Two of these rails form the upright back of a stair trolley, against which a load leans. Distances run up the rail from its pivot. An aluminium foot, 15 mm thick and 34.4 mm deep, fills the rail up to 450 mm; an 8 mm pin at 48 and an M8 screw at 158 hold it. The rail stands in a post with a mouth 22 mm wide that ends at 95, and an M10 knob locks it at 82. Crossbars join it at 158 and 578, and a strap at 310. Battery guides take 4.8 mm tapping screws at 232 and 388, and a stop screw sits at 375. The handle's holder is fixed outside by M6 screws at 603 and 659, with an M8 knob between. The load pushes each rail with 700 N at 371 mm. Low mass matters; 600 a year.

The post's mouth limits the width, so the rail is 20 mm wide and 40 mm deep in the direction of the push. A 2.3 mm wall leaves 15.4 × 35.4 mm inside for the foot. At the top of the post the moment is 700 N × 276 mm = 193 N m. Even without the foot's help that is 78 MPa, and 63 MPa at the lowest weld, which starts at 148 mm under the first crossbar; 6061 bears that beside a weld.

An extrusion gives this section and a shallow groove down each side, along which all the holes lie. The rail is cut 656 mm long and drilled through both walls in one jig.

Tight M6 screws would crush a hollow rail. At 603 and 659 the inner wall is therefore opened to 10.2 mm, so that a spacer can carry each screw's head on the outer wall. Screw holes of 3.8 mm take the tapping threads. Five 4.5 mm holes are spare. The rail is anodised only once it is welded to the crossbars and the strap, as the oxide would spoil the welds.

CAD program (FreeCAD, mm):

```python
"""Frame rail."""

import FreeCAD as App
import Part
from FreeCAD import Vector

SIDES = (1, -1)  # above and below the handle's knob
CLEAR = {3: 3.4, 4: 4.5, 5: 5.5, 6: 6.6, 8: 8.5, 10: 10.5}
RAIL, RAIL_WALL, RAIL_S = (20, 40), 2.3, (16, 672)
FOOT_PIN_S = 48
FOOT_SCREW_S = 158
LOCK_S = 82
LOCK_HOLE = 11
SPARE_HOLES_S, SPARE_D, GUIDE_SCREWS_S, PILOT_D = (104, 206, 260, 430, 511), 4.5, (232, 388), 3.8
SLEEVE_S = 631
SLEEVE_L = 90
SLEEVE_SCREW = 28
LINER_FLANGE = (32, 1.5)
CRUSH_SLEEVE = (6.4, 10, 18)  # carries a screw's head on the rail's far wall
SLIDE = 200
STOP_PIN = (5, 35)
STOP_PIN_S = SLEEVE_S - SLEEVE_L / 2 - LINER_FLANGE[1] - SLIDE - STOP_PIN[0] / 2
STOP_SCREW_S = STOP_PIN_S - STOP_PIN[0] / 2 - 4.56


def round_corners(bar, h, radius):
    """Fillet the bar's long edges at y = -h and y = h."""
    edges = [e for e in bar.Edges if e.BoundBox.ZLength > 1 and abs(abs(e.CenterOfMass.y) - h) < 0.01]
    return bar.makeFillet(radius, edges)


def holes(d, depth, along, *points):
    """Holes from these points."""
    return [Part.makeCylinder(d / 2, depth, p, along) for p in points]


def rail_tube():
    w, h = RAIL[0] / 2, RAIL[1] / 2
    length = RAIL_S[1] - RAIL_S[0]
    side = [(w, -h), (w, -1), (w - 0.6, 0), (w, 1), (w, h)]
    corners = side + [(-x, y) for x, y in side[::-1]]
    points = [Vector(x, y, RAIL_S[0]) for x, y in corners]
    outer = Part.Face(Part.makePolygon(points + points[:1])).extrude(Vector(0, 0, length))
    wi, hi = w - RAIL_WALL, h - RAIL_WALL
    inner = Part.makeBox(2 * wi, 2 * hi, length + 2, Vector(-wi, -hi, RAIL_S[0] - 1))
    return round_corners(outer, h, 1.2).cut(round_corners(inner, hi, 0.5))


drilled = {8: [FOOT_PIN_S], LOCK_HOLE: [LOCK_S], CLEAR[8]: [FOOT_SCREW_S, SLEEVE_S], CLEAR[6]: [SLEEVE_S + s * SLEEVE_SCREW for s in SIDES], PILOT_D: [*GUIDE_SCREWS_S, STOP_SCREW_S], SPARE_D: SPARE_HOLES_S}
rail = rail_tube()
for d, places in drilled.items():
    rail = rail.cut(holes(d, RAIL[0], Vector(1, 0, 0), *[Vector(-RAIL[0] / 2, 0, s) for s in places]))
rail = rail.cut(holes(CRUSH_SLEEVE[1] + 0.2, RAIL_WALL, Vector(1, 0, 0), *[Vector(-RAIL[0] / 2, 0, s) for s in drilled[CLEAR[6]]]))

result = rail.removeSplitter()
Part.show(result)
```
